A hand-operated clamp joins two KF50 flanges on a vacuum chamber. It consists of two identical halves; 100 halves are needed a year. Positions are from the flanges' axis.

- Flanges: 75 across, rims 3 thick, backs sloping 15° to tubes of 50.8. Closed, their faces are 3.9 apart.
- Hinge at the top: a link 3 thick and 8 wide with two 3 mm pins, 17 apart, 45.5 above the axis.
- Closure at the bottom: an M5 swing bolt whose eye is 6 wide and 12 across, on a 5 mm pin 54 below the axis and 8.5 to one side. A wing nut on the other half takes 2 N m.
- All pins are 22 long and must stay in.
- Bolt heads on the chamber stand 27.9 from the clamp's mid-plane; leave 15 for a spanner.
- The clamp must swing over the flanges without catching. Bake at 120 °C.

At 2 N m the M5 pulls about 2/(0.2 × 0.005) = 2,000 N. Levered about the hinge, that presses the halves on the flanges with 2,000 × 99.5/45.5 = 4.4 kN. I mill them from 304 blocks, 22 wide to suit the pins, which leaves 16.9 for the spanner.

The groove is turned, with 15° flanks like the flanges. Its root is 79.5 across, so the 75 rims never touch bottom and all the force goes into the flanks. The halves stay 3 apart when shut, for the same reason.

A full half-circle of groove would catch on the rims as the half swings in. Pockets 16 wide free both ends, 8.5 from the centre plane at the hinge and 12 at the bolt.

The lugs are slotted 3.3 for the link and 6.3 for the eye. Pin holes of 2.98 and 4.975 hold the pins by a press fit. Since either half takes any pin, one part serves both sides.

The part in build123d (millimetres):

```python
"""Clamp half."""

from math import radians, tan
from build123d import *

KF_D, KF_RIM, KF_TAPER = 75, 3, 15
KF_WEB_T = 3.9
STUB_D = 50.8
CLAMP_D, CLAMP_BORE, CLAMP_W, CLAMP_EDGE = 93, 54, 22, 2
CLAMP_ROOT_D, CLAMP_SPLIT = 79.5, 1.5
LUG_W, LUG_R, LUG_FILLET = 15.5, 4.5, 3.5
HINGE_LUG_TOP, BOLT_LUG_END = 51.5, 64
PIN_OFFSET, HINGE_RISE, HINGE_PIN_D = 8.5, 45.5, 3
BOLT_DROP, BOLT_PIN_D = 54, 5
HINGE_PRESS = 0.02
BOLT_PRESS = 0.025
LINK_SLOT_W, LINK_SLOT_END, LINK_SLOT_FLOOR = 3.3, 21, 41
BOLT_SLOT_W, BOLT_SLOT_FLOOR = 6.3, 47.5
FLANK_RELIEF_TOP, FLANK_RELIEF_W, FLANK_RELIEF_R = 42, 16, 2.5  # frees both ends of the groove, so that the half swings shut over the flanges
FLANK_RELIEFS = ((1, PIN_OFFSET), (-1, 12))  # side and depth: at the hinge, at the bolt


def section(*points):
    """A closed outline of (radius, height) in the XZ plane."""
    with BuildSketch(Plane.XZ) as outline:
        with BuildLine():
            Polyline(*points, close=True)
        make_face()
    return outline.sketch


def kf_back(diameter):
    """How thick a KF flange is at that diameter."""
    return KF_RIM + (KF_D - diameter) / 2 * tan(radians(KF_TAPER))


def clamp_outline():
    """About the port's axis z, with the hinge lug at +y and the forked bolt lug at -y."""
    with BuildSketch() as outline:
        Circle(CLAMP_D / 2)
        with Locations((0, -BOLT_LUG_END)):
            Rectangle(LUG_W, BOLT_LUG_END + HINGE_LUG_TOP, align=Align.MIN)
        split(bisect_by=Plane.YZ.offset(CLAMP_SPLIT))
        corners = outline.vertices().group_by(Axis.Y)
        fillet(corners[1] + corners[-2], LUG_FILLET)
        corners = outline.vertices().group_by(Axis.Y)
        fillet(corners[0] + corners[-1], LUG_R)
    return outline.sketch


with BuildPart() as half:
    extrude(clamp_outline(), CLAMP_W / 2, both=True)
    rims = half.edges().group_by(Axis.Z)
    fillet(rims[0] + rims[-1], CLAMP_EDGE)
    Hole(CLAMP_BORE / 2)
    mouth, root = (KF_WEB_T / 2 + kf_back(d) for d in (STUB_D, CLAMP_ROOT_D))
    revolve(section((STUB_D / 2, -mouth), (CLAMP_ROOT_D / 2, -root), (CLAMP_ROOT_D / 2, root), (STUB_D / 2, mouth)), Axis.Z, mode=Mode.SUBTRACT)
    for side, depth in FLANK_RELIEFS:
        with BuildSketch(Plane.YZ), Locations((side * FLANK_RELIEF_TOP / 2, 0)):
            RectangleRounded(FLANK_RELIEF_TOP, FLANK_RELIEF_W, FLANK_RELIEF_R)
        extrude(amount=depth, mode=Mode.SUBTRACT)
    with BuildSketch(Plane.XZ.offset(-HINGE_LUG_TOP)):
        SlotOverall(2 * LINK_SLOT_END, LINK_SLOT_W)
    extrude(amount=HINGE_LUG_TOP - LINK_SLOT_FLOOR, mode=Mode.SUBTRACT)
    with BuildSketch(Plane.XZ.offset(BOLT_SLOT_FLOOR)):
        Rectangle(CLAMP_D, BOLT_SLOT_W)
    extrude(amount=BOLT_LUG_END - BOLT_SLOT_FLOOR, mode=Mode.SUBTRACT)
    with Locations((PIN_OFFSET, HINGE_RISE)):
        Hole((HINGE_PIN_D - HINGE_PRESS) / 2)
    with Locations((PIN_OFFSET, -BOLT_DROP)):
        Hole((BOLT_PIN_D - BOLT_PRESS) / 2)

result = half.part
```
